The camera on a robot's mast tilts in a plastic yoke with two hollow arms. One holds the tilt motor, the other the camera's wires. A 2 mm aluminium cover shuts each arm from the side, and the joint must keep out rain.

Heights count from the arm's foot, widths from its middle:
- Arm and cover: 44 mm wide, 99 mm high, upper corners rounded 21 mm.
- Hollow: 30.8 mm wide, from 3 to 93 mm high, corners rounded 3 mm below and 14 mm above.
- Four 2.9 mm tapping screws at ±18.6 mm, 10 and 64 mm high.
- Gap between arm and cover when screwed down: 1.2 mm.
- The arm is sintered nylon, with a slightly rough face.
- Nothing may reach into the hollow.
- 120 a year.

The face to be sealed is a narrow frame: 6.6 mm wide at the sides, but only 3 mm at the foot. An O-ring groove would not fit there, so I use a flat gasket that covers the whole frame.

A 1.5 mm sheet of solid EPDM would not do. The 1.2 mm gap squeezes it by a fifth, which takes about 1 MPa. The cover reaches 35 mm above its upper screws, and there such a pressure bends it away by over 1 mm: the top of the joint is hardly squeezed and lets rain in. Solid rubber also keeps its volume, so at the sides it bulges 0.8 mm into the hollow.

So the gasket is cut from 2 mm closed-cell EPDM sponge. Sponge keeps water out only when it is squeezed by about a quarter or more. In the 1.2 mm gap a 1.5 mm sheet would get only 20%, but this one is squeezed by 0.8 mm, or 40%. Take a soft grade that needs about 0.05 MPa for that. The cover then bends by less than 0.2 mm, which leaves over 0.6 mm of squeeze at the top, or 30%. The sponge fills the rough nylon, and gives way in its own cells instead of into the hollow. Nothing stops the screws, so turn them only until the gap measures 1.2 mm. EPDM also lasts in weather.

The screws have to pass through the frame. I cut their holes at 3.0 mm, close round the 2.9 mm thread, which leaves 1.7 mm of rubber toward the hollow and 1.9 mm toward the outside. The close holes also hold the gasket in place while the cover goes on. The shape is symmetric, so one piece fits either arm and either way round. It is laser-cut, with no tool to pay for.

The part in OpenSCAD (millimetres):

```openscad
// Yoke gasket, lying flat: x runs across the arm from its middle, y up the arm, whose foot is at y = 42.

$fn = 96;

eps = 0.01;
BOTH = [-1, 1];
SPONGE_T = 2;  // soft closed-cell EPDM, before the cover squeezes it to 1.2
YOKE_L = 44;
BASE_H = 42;
TILT_Z = 119;
TILT_BOX = [30, 46, 24];
YOKE_COVER_SCREWS = [for (s = BOTH, y = [52, 106]) [s * 18.6, y]];

// A pair of circles that round the corners at (-x, y) and (x, y);
// up is 1 for top corners and -1 for bottom ones.
module corner_pair(x, y, r, up) {
    for (s = BOTH)
        translate([s * (x - r), y - up * r])
            circle(r);
}

module yoke_arm_outline() {
    hull() {
        translate([-YOKE_L / 2, BASE_H])
            square([YOKE_L, TILT_Z + 22 - 21 - BASE_H]);
        corner_pair(YOKE_L / 2, TILT_Z + 22, 21, 1);
    }
}

module yoke_room() {
    hull() {
        corner_pair(TILT_BOX[0] / 2 + 0.4, BASE_H + 3, 3, -1);
        corner_pair(TILT_BOX[0] / 2 + 0.4, TILT_Z + 16, 14, 1);
    }
}

module yoke_gasket() {
    difference() {
        linear_extrude(SPONGE_T)
            difference() {
                yoke_arm_outline();
                yoke_room();
            }
        for (p = YOKE_COVER_SCREWS)
            translate([p[0], p[1], -eps])
                cylinder(d = 3, h = SPONGE_T + 2 * eps);
    }
}

yoke_gasket();
```
